A spray gantry runs on two long beams inside a cabin; this is the front one.

Datum: the beam's mid-length, centre plane and top.

- Ends: steel end plates, 4,064 mm apart inside. The beam may use the upper 130 mm of their height and 84 mm of width; bolts sit below.
- Rail seats lie along the top.
- Load: 430 N rolling along it, sag at most 1 mm.
- Belt idler, on top: two M6 screws at x -1,738 and -1,702, 17 mm in front of the centre plane. Its tightening block: two M5 at x -1,665, 2 mm behind and 8 mm in front.
- Guard strips, 40 mm in front of the centre plane: M5 screws 18 mm below the top at x ±57, 437, 817, 1,197, 1,577 and 1,957.
- Solvent mist. 40 a year.

Sag over four metres rules here. An 80 x 120 tube with a 6 mm wall fits the end plates and has 4.06e6 mm⁴. Taken as free to turn at its ends, it sags 430 x 4,064³ / (48 x 206,000 x 4.06e6) = 0.7 mm; welded to its end plates it will sag less. An 80 x 80 tube of that wall would sag about 2 mm.

The 6 mm wall also carries the threads. M5 and M6 screws get 6 mm of engagement straight in the tube, so no rivet nuts or welded bosses are needed in a piece that is closed at both ends.

It is S235, sawn to 4,064 mm, then drilled and tapped in a jig: four holes on top for the idler and its tightening block, and twelve in the front face for the guards. Its top isn't milled, because separate seats carry the rail, and those can be trued after welding.

The part in build123d (millimetres):

```python
"""Front rail beam. The origin lies at mid-height, 60 mm below the brief's datum; y points to the rear and z up."""

from collections import namedtuple
from build123d import *

Section = namedtuple("Section", "w h wall")  # rectangular tube; its corners are two walls round
Pan = namedtuple("Pan", "w h t left right bottom top setback", defaults=(0,))  # folded sheet and the height of each return
Guide = namedtuple("Guide", "w h bolt sink top block_w block_l holes_l holes_w")
X, Y, Z = Vector(1, 0, 0), Vector(0, 1, 0), Vector(0, 0, 1)
ON_BASE = (Align.CENTER, Align.CENTER, Align.MIN)
SIDES = (-1, 1)


def row(pitch, count, middle=0):
    return [middle + (k - (count - 1) / 2) * pitch for k in range(count)]


LENGTH = 4300
MAIN = Section(100, 100, 3)
POST = MAIN.w
SPAN_X = LENGTH - 2 * POST
BEAM, BEAM_TOP, BEAM_Y = Section(80, 120, 6), 1490, 145
BEAM_Z = BEAM_TOP - BEAM.h / 2
PLATE, SHIM = 8, 2  # the shims are picked to suit the welded frame
BEAM_L = SPAN_X - 4 * PLATE - 2 * SHIM
GUIDE_20 = Guide(20, 17.5, 5, 8.5, 30, 44, 77.5, 36, 32)
X_TRAVEL = 3120
X_OVERRUN = 60
X_MIN = -1420
STOP_PLATE_Z = 55
SEAT_T = 10
BELT_Y = 170
IDLER_X, IDLER_W = -1720, 24
IDLER_BRACKET, IDLER_SLOTS, IDLER_SLOT_IN = Pan(70, 45, 4, 0, 0, 0, 62), row(36, 2), 30
JACK_BLOCK = (16, 30, 15)
JACK_GAP = 12
JACK_SCREW_IN = 6
JACK_BOLTS = (15, 25)
SENSOR_BOLTS = [(x, -90) for x in row(14, 2)]
GUARD = (2010, 92, 1.5)
GUARD_GAP = 4
GUARD_SCREWS = row(380, 6)
GUARD_SCREW_Z = 1472
GUARD_X = row(GUARD[0] + GUARD_GAP, 2)
TRUCK_L = 220
TRUCK_T = 29.8
TRUCK_LOW = BEAM_TOP + SEAT_T + GUIDE_20.top
BRIDGE_LOW = TRUCK_LOW + TRUCK_T
CHAIN_H = 36
CHAIN_R = 75
X_TROUGH = Pan(1800, 92, 2, 0, 0, 40, 90)
X_TROUGH_MID = -620
TROUGH_SCREWS = row(360, 5)
TROUGH_SCREW_Z = 76
X_CHAIN_LOW = BRIDGE_LOW - 2 * CHAIN_R - CHAIN_H


def spot(x, y, z, up=Z, along=None):
    """A place whose z points along up, and whose x points along along."""
    return Location(Plane((x, y, z), along or (Y if abs(up.X) > 0.9 else X), up))


def drill(points, way, d, depth):
    with Locations(*[spot(*p, up=way) for p in points]):
        Cylinder(d / 2, depth, align=ON_BASE, mode=Mode.SUBTRACT)


def drill_down(points, d, top, depth=None):
    drill([(x, y, top) for x, y in points], -Z, d, depth or top)


def tube(section, length):
    """Along x from 0, centred across."""
    with BuildPart() as piece:
        with BuildSketch(Plane.YZ):
            RectangleRounded(section.w, section.h, 2 * section.wall)
            RectangleRounded(section.w - 2 * section.wall, section.h - 2 * section.wall, section.wall, mode=Mode.SUBTRACT)
        extrude(amount=length)
    return piece.part


def idler_holes(along, across, inward, side):
    """The bolts of an idler's bracket and of its jack block, in the face that carries them: inward is toward the belt's span."""
    face = across + side * IDLER_W / 2
    jack = along + inward * (IDLER_BRACKET.w / 2 + JACK_GAP + JACK_BLOCK[0] / 2)
    edge = face + side * (IDLER_BRACKET.t / 2 - JACK_SCREW_IN)
    return [(along + k, face + side * IDLER_SLOT_IN) for k in IDLER_SLOTS], [(jack, edge + side * k) for k in JACK_BOLTS]


X_ENDS = (X_MIN - TRUCK_L / 2, X_MIN + X_TRAVEL + TRUCK_L / 2)
X_LIMITS = [end - way * X_OVERRUN for end, way in zip(X_ENDS, SIDES)]
X_LIMIT_Z = BEAM_TOP + STOP_PLATE_Z
rear = False

inward = -1 if rear else 1
with BuildPart() as beam:
    with Locations((-BEAM_L / 2, 0, 0)):
        add(tube(BEAM, BEAM_L))
    slots, jack = idler_holes(IDLER_X, inward * (BELT_Y - BEAM_Y), 1, -inward)
    drill_down(slots, 6, BEAM.h / 2, BEAM.wall)
    drill_down(jack, 5, BEAM.h / 2, BEAM.wall)
    if rear:
        drill([(x + u, BEAM.w / 2, X_LIMIT_Z + v - BEAM_Z) for x in X_LIMITS for u, v in SENSOR_BOLTS], -Y, 4, BEAM.wall)
        screws = [(X_TROUGH_MID + x, X_CHAIN_LOW - X_TROUGH.t + TROUGH_SCREW_Z) for x in TROUGH_SCREWS]
    else:
        screws = [(middle + x, GUARD_SCREW_Z) for middle in GUARD_X for x in GUARD_SCREWS]
    drill([(x, -BEAM.w / 2, z - BEAM_Z) for x, z in screws], Y, 5, BEAM.wall)

result = beam.part
```
